- Covers an air inlet in the side of an electronics cabinet, and keeps fingers out.
- The window is a parallelogram in a flat, painted wall. Its long edges are 378 mm and slope at 8°; its ends are upright. It is 94 mm high, measured square to the slope.
- The wall runs on for 18 mm beyond each end of the window and at least 30 mm above and below it.
- The piece lies on the outside of the wall, where people brush past.
- Two such windows feed one fan with a free opening of 89 cm².
- Wiped with disinfectant.
- Yearly need: 240.

A flat cover with many openings suits laser cutting from sheet. 5052 aluminium resists disinfectants and takes paint; 1 mm is enough for a piece held all round, and barely stands out from the wall.

The outline follows the window with 10 mm of overlap on every side, which gives a continuous strip for bonding. The ends stop 8 mm short of the wall's ends, and the corners have a 3 mm radius.

Nine rows of four slots follow the slope. Each slot is 86 x 3 mm, too narrow for a finger. Rows are 10 mm apart, leaving 7 mm webs, and 5 mm stays between slots in a row. The open area is 36 x 2.56 = 92 cm². Two grilles thus offer twice the fan's own opening and don't throttle it.

CAD program (CadQuery, mm):

```python
"""Side grille."""

import math
import cadquery as cq

CAB_FRONT = 195
CAB_REAR = -215
CAB_SLOPE = 8
GRILLE_H = 114
GRILLE_INSET = 8
GRILLE_T = 1
GRILLE_ROWS = 9
GRILLE_COLUMNS = 4


def cos(degrees):
    return math.cos(math.radians(degrees))


def tan(degrees):
    return math.tan(math.radians(degrees))


GRILLE_L = CAB_FRONT - CAB_REAR - 2 * GRILLE_INSET


def grille_corners():
    """The grille's corners about its middle, along the slope and square to it."""
    along, high = GRILLE_L / 2 / cos(CAB_SLOPE), GRILLE_H / 2
    return [(u * along + v * high * tan(CAB_SLOPE), v * high) for u, v in ((-1, -1), (1, -1), (1, 1), (-1, 1))]


length = (GRILLE_L - 30) / GRILLE_COLUMNS
rise = (GRILLE_H - 34) / (GRILLE_ROWS - 1)

slots = []
for row in range(GRILLE_ROWS):
    v = (row - (GRILLE_ROWS - 1) / 2) * rise
    for column in range(GRILLE_COLUMNS):
        u = (column - (GRILLE_COLUMNS - 1) / 2) * length
        slots.append((u + v * tan(CAB_SLOPE), v))

grille = (
    cq.Workplane("XY")
    .polyline(grille_corners())
    .close()
    .extrude(GRILLE_T)
    .edges("|Z")
    .fillet(3)
    .faces(">Z")
    .workplane(origin=(0, 0, 0))
    .pushPoints(slots)
    .slot2D(length - 5, 3)
    .cutThruAll()
)

result = grille
```
